In a proportional solenoid gas valve, this moving core presses a rubber seal on a seat and rises 1 mm when the coil pulls. With heights in mm from the seat's lip, it runs in a tube of 11.5 bore that starts at 3 with a 0.3 chamfer; the fixed pole face is at 30.6, with a collar of 9 bore hanging 1.7 below it; a loose washer 0.6 thick lies on the core as end stop; and a spring 4.6 across presses down from height 27.5 with 6.5 to 9.5 N. It carries the seal, a button 5.5 across and 2 high with a 6.2x1 rim at its back, which the lip dents by 0.2, and two guide rings of 9.8 bore, 11.4 outside and 1.9 high, in dry gas at up to 10 bar and 70 °C; 3,000 a year.

The core has to carry flux and stand bare in the gas, so it is ferritic stainless 430, turned, with two slots milled afterwards.

Length is 30.6 − 1 − 0.6 = 29 mm. The body is 11.2 mm across, 0.15 mm clear of the tube, while the rings have 0.05 mm; the rings therefore touch first and steel does not rub on steel. An 8.6 mm nose enters the pole's collar with a 0.2 mm gap all round and laps it by 0.1 mm at rest.

The slots are 2 mm wide and pass 0.9 mm under the rings, so the room above the core can breathe. An undercut pocket grips the seal's rim and leaves the face 0.2 mm proud. A 5 mm pocket on top centres the spring.

Ring grooves start 2 and 20 mm from the lower end. When shut, the lower ring has only about 0.65 mm inside the straight bore, a short hold that I accept.

The part in CadQuery (millimetres):

```python
"""Plunger."""

import cadquery as cq

SEAL_D = 5.5
SEAL_H = 2
SEAL_RIM = 6.2
SEAL_RIM_H = 1
SEAL_PROUD = 0.2
PLUNGER_D, PLUNGER_L, NOSE_D, NOSE_L, POCKET_D, POCKET_L = 11.2, 29, 8.6, 1.8, 5, 1.5
GUIDE_ROOT = 9.8
GUIDE_W = 2
GUIDE_AT = (2, 20)
VENT_W = 2
VENT_R = 4

PLUNGER_PROFILE = [(GUIDE_ROOT, 0), (PLUNGER_D, 1), (PLUNGER_D, PLUNGER_L - NOSE_L - 1), (NOSE_D, PLUNGER_L - NOSE_L), (NOSE_D, PLUNGER_L)]


def turned(profile):
    """A round piece, from the (diameter, z) corners of its half section."""
    points = [(0, profile[0][1]), *[(d / 2, z) for d, z in profile], (0, profile[-1][1])]
    return cq.Workplane("XZ").polyline(points).close().revolve(360, (0, 0), (0, 1))


def make_seat_seal():
    return (
        cq.Workplane("XY")
        .circle(SEAL_D / 2)
        .extrude(SEAL_H)
        .union(
            cq.Workplane("XY", origin=(0, 0, SEAL_H - SEAL_RIM_H))
            .circle(SEAL_RIM / 2)
            .extrude(SEAL_RIM_H)
        )
    )


guide_grooves = (
    cq.Workplane("XY")
    .pushPoints([(0, 0)])
    .circle(PLUNGER_D)
    .circle(GUIDE_ROOT / 2)
    .extrude(GUIDE_W)
)

plunger = turned(PLUNGER_PROFILE)
for z in GUIDE_AT:
    plunger = plunger.cut(guide_grooves.translate((0, 0, z)))

plunger = plunger.faces(">Z").workplane(origin=(0, 0, PLUNGER_L)).hole(POCKET_D, POCKET_L)
plunger = plunger.cut(make_seat_seal().translate((0, 0, -SEAL_PROUD)))

# vents, which pass under the guide rings
vents = (
    cq.Workplane("XY")
    .rarray(3 * VENT_R, 1, 2, 1)
    .rect(VENT_R, VENT_W)
    .extrude(PLUNGER_L)
)

result = plunger.cut(vents)
```
